This is the largest panel of the right-hand service door on a driverless truck. Distances: x from the centre plane, y aft from the mast's front, z from the floor.

- Outside surface, shared with its neighbours: side at x 402 at z 205, leaning in 1.5°; front at y 207 at z 205, leaning aft 1.1°; upright front corner R55; top crowned R1,000 across and R1,750 along, peak z 968 at y 730; shoulder R45.
- Inner edge: x 345, beside roof and front panel.
- Lower and rear edge: a 1.6 seam to the trim panel, centred on y/z 838/1,000, 818/470 (R250), 703/338 (R30), 290/258 (R200), 180/258.
- Bonded to two 40 mm wide upright ribs at y 310 and 715.
- The roof's lower seam, z 784, should appear to run on round the front corner.
- 120 a year, with about €2,000 for tooling.

€2,000 pays for one forming tool and no injection mould, so this is a vacuum-formed ABS panel, 4 mm thick, with its edges cut on a router.

The panel has to leave the form sideways. The inner edge at x 345 helps: above z 281 it falls within the arc of the R55 corner, so the front return opens outward. Only the lowest 20 mm or so of that return has no draft. The top edge lies on the crown, which slopes about 20° there.

The seam line to the trim is routed to half the 1.6 gap. For the line round the front corner I don't split the panel. A groove 1 mm deep at z 784 starts at y 305 and follows the corner for 80°, and leaves 3 mm of a full 4 mm wall behind it. Forming stretches the sheet thinner round the corner, so less is left there: 2 mm if the wall comes out at 3 mm.

The inner edge lies 76° round the corner at that height, so the groove runs out over the edge and the line meets the roof's seam. With a turn of 65° it would stop about 9 mm short of the edge, and the line would break off there.

The part in FreeCAD (millimetres):

```python
"""Right cover."""

import math
import FreeCAD as App
import Part
from FreeCAD import Vector

FORE = Vector(0, -1, 0)
AFT = Vector(0, 1, 0)
EAST = Vector(1, 0, 0)
HALF_W = 470
TAIL_Y = 1015
DECK_TOP = 205
DECK_T = 20
DECK_Z = DECK_TOP - DECK_T
BODY_X, BODY_Y, BODY_R = 402, (207, 1005), (55, 80)
SIDE_LEAN, FRONT_LEAN, REAR_LEAN = 1.5, 1.1, 2.5
CROWN_Y, CROWN_Z, CROWN_R, SHOULDER_R = 730, 968, (1000, 1750), 45
COVER_T = 4
SEAM = 1.6
SPLIT_X = 345
ROOF_Z = 784
DOOR_GROOVE_Y = 305
DOOR_GROOVE_TURN = 80  # runs out over the inner edge, which lies 76 degrees round the corner
TRIM_LINE = [(838, 1000), (818, 470, 250), (703, 338, 30), (290, 258, 200), (180, 258)]
MAST_TOP = 2100


def course(corners):
    """Lines and arcs through corners (u, v) or (u, v, radius)."""
    points, count, stations = [Vector(c[0], c[1], 0) for c in corners], len(corners), []
    for k, (p, c) in enumerate(zip(points, corners)):
        if len(c) < 3:
            stations.append((p,))
            continue
        a, b = (points[k - 1] - p).normalize(), (points[(k + 1) % count] - p).normalize()
        half = math.acos(a.dot(b)) / 2
        leg = c[2] / math.tan(half)
        middle = (a + b).normalize() * (c[2] / math.sin(half) - c[2])
        stations.append((p + a * leg, p + middle, p + b * leg))
    edges = []
    for here, following in zip(stations, stations[1:] + stations[:1]):
        if len(here) == 3:
            edges.append(Part.Arc(*here).toShape())
        if (following[0] - here[-1]).Length > 1e-6:
            edges.append(Part.LineSegment(here[-1], following[0]).toShape())
    return edges


def polygon(points):
    """The flat face inside the points."""
    return Part.Face(Part.makePolygon(points + points[:1]))


def beside(line, gap):
    """The same open line, gap to its left."""
    points, out = [Vector(c[0], c[1], 0) for c in line], []
    ways = [(b - a).normalize() for a, b in zip(points, points[1:])]
    for c, p, a, b in zip(line, points, ways[:1] + ways, ways + ways[-1:]):
        q = p + Vector(-a.y - b.y, a.x + b.x, 0) * (gap / (1 + a.dot(b)))
        out.append((q.x, q.y, c[2] - math.copysign(1, a.cross(b).z) * gap) if len(c) > 2 else (q.x, q.y))
    return out


def side_x(z, wall=0):
    return BODY_X - wall - (z - DECK_TOP) * math.tan(math.radians(SIDE_LEAN))


def front_y(z, wall=0):
    return BODY_Y[0] + wall + (z - DECK_TOP) * math.tan(math.radians(FRONT_LEAN))


def rear_y(z, wall=0):
    return BODY_Y[1] - wall - (z - DECK_TOP) * math.tan(math.radians(REAR_LEAN))


def crown_turn(face):
    """Sweeps a section across the roof along the roof's length."""
    centre = Vector(0, CROWN_Y, CROWN_Z - CROWN_R[1])
    start = face.copy()
    start.rotate(centre, EAST, -50)
    return start.revolve(centre, EAST, 100)


def hull(wall=0):
    """The body that the cover is cut from: leaning walls, a crowned roof, round shoulders."""
    low, high, r = DECK_Z, CROWN_Z + 20, CROWN_R[0] - wall
    eaves = CROWN_Z - CROWN_R[0] + math.sqrt(r ** 2 - HALF_W ** 2)
    left, right = Vector(-HALF_W, CROWN_Y, eaves), Vector(HALF_W, CROWN_Y, eaves)
    arc = Part.Arc(left, Vector(0, CROWN_Y, CROWN_Z - wall), right).toShape()
    sides = Part.makePolygon([right, Vector(HALF_W, CROWN_Y, 0), Vector(-HALF_W, CROWN_Y, 0), left])
    section = Part.Face(Part.Wire([arc] + sides.Edges))

    lengthwise = polygon([
        Vector(-HALF_W, front_y(low, wall), low),
        Vector(-HALF_W, rear_y(low, wall), low),
        Vector(-HALF_W, rear_y(high, wall), high),
        Vector(-HALF_W, front_y(high, wall), high),
    ]).extrude(EAST * (2 * HALF_W))
    crosswise = polygon([
        Vector(-side_x(0, wall), 0, 0),
        Vector(side_x(0, wall), 0, 0),
        Vector(side_x(MAST_TOP, wall), 0, MAST_TOP),
        Vector(-side_x(MAST_TOP, wall), 0, MAST_TOP),
    ]).extrude(AFT * TAIL_Y)
    body = lengthwise.common(crosswise)

    corners = [e for e in body.Edges if e.BoundBox.ZLength > 700 and e.CenterOfMass.y < CROWN_Y]
    body = body.makeFillet(BODY_R[0] - wall, corners)
    corners = [e for e in body.Edges if e.BoundBox.ZLength > 700 and e.CenterOfMass.y > CROWN_Y]
    body = body.makeFillet(BODY_R[1] - wall, corners)

    body = body.common(crown_turn(section))
    roof = max(body.Faces, key=lambda f: f.CenterOfMass.z)
    return body.makeFillet(SHOULDER_R - wall, roof.Edges)


def side_wall():
    """The placement on the leaning left side wall; its x runs aft and its y up."""
    lean = math.radians(SIDE_LEAN)
    up = Vector(-math.sin(lean), 0, math.cos(lean))
    out = Vector(math.cos(lean), 0, math.sin(lean))
    return App.Placement(Vector(side_x(0), 0, 0), App.Rotation(AFT, up, out, "ZXY"))


SIDE_CUT = beside(TRIM_LINE[::-1], SEAM / 2)


def flank(region):
    """The part of the shell's left side that lies inside the region, seen from the side."""
    face = Part.Face(Part.Wire(course(region)))
    face.translate(Vector(0, 0, -100))
    prism = face.extrude(Vector(0, 0, 200)).transformed(side_wall().toMatrix())
    outside = Part.makeBox(200, 1200, 1200, Vector(SPLIT_X, 0, 0))
    shell = hull().cut(hull(COVER_T))
    return shell.common(outside).common(prism)


GROOVE_R, GROOVE_DEPTH = 1.5, 1
DOOR_CORNER = Vector(side_x(ROOF_Z) - BODY_R[0], front_y(ROOF_Z) + BODY_R[0], ROOF_Z)
DOOR_GROOVE_R = BODY_R[0] + GROOVE_R - GROOVE_DEPTH


def make_left_cover():  # the seam round its front corner is a routed groove
    cover = flank([*SIDE_CUT, (SIDE_CUT[0][0], SIDE_CUT[-1][1])])
    start = Vector(DOOR_CORNER.x + DOOR_GROOVE_R, DOOR_GROOVE_Y, ROOF_Z)
    bend = DOOR_CORNER + EAST * DOOR_GROOVE_R
    disc = Part.Face(Part.Wire([Part.makeCircle(GROOVE_R)]))
    disc.rotate(Vector(0, 0, 0), EAST, 90)
    straight = disc.translated(start).extrude(FORE * (start.y - bend.y))
    turn = disc.translated(bend).revolve(DOOR_CORNER, Vector(0, 0, -1), DOOR_GROOVE_TURN)
    cover = cover.cut(Part.makeSphere(GROOVE_R + 0.02, start))
    return cover.cut(straight.fuse(turn))


result = make_left_cover().mirror(Vector(0, 0, 0), EAST)
Part.show(result)
```
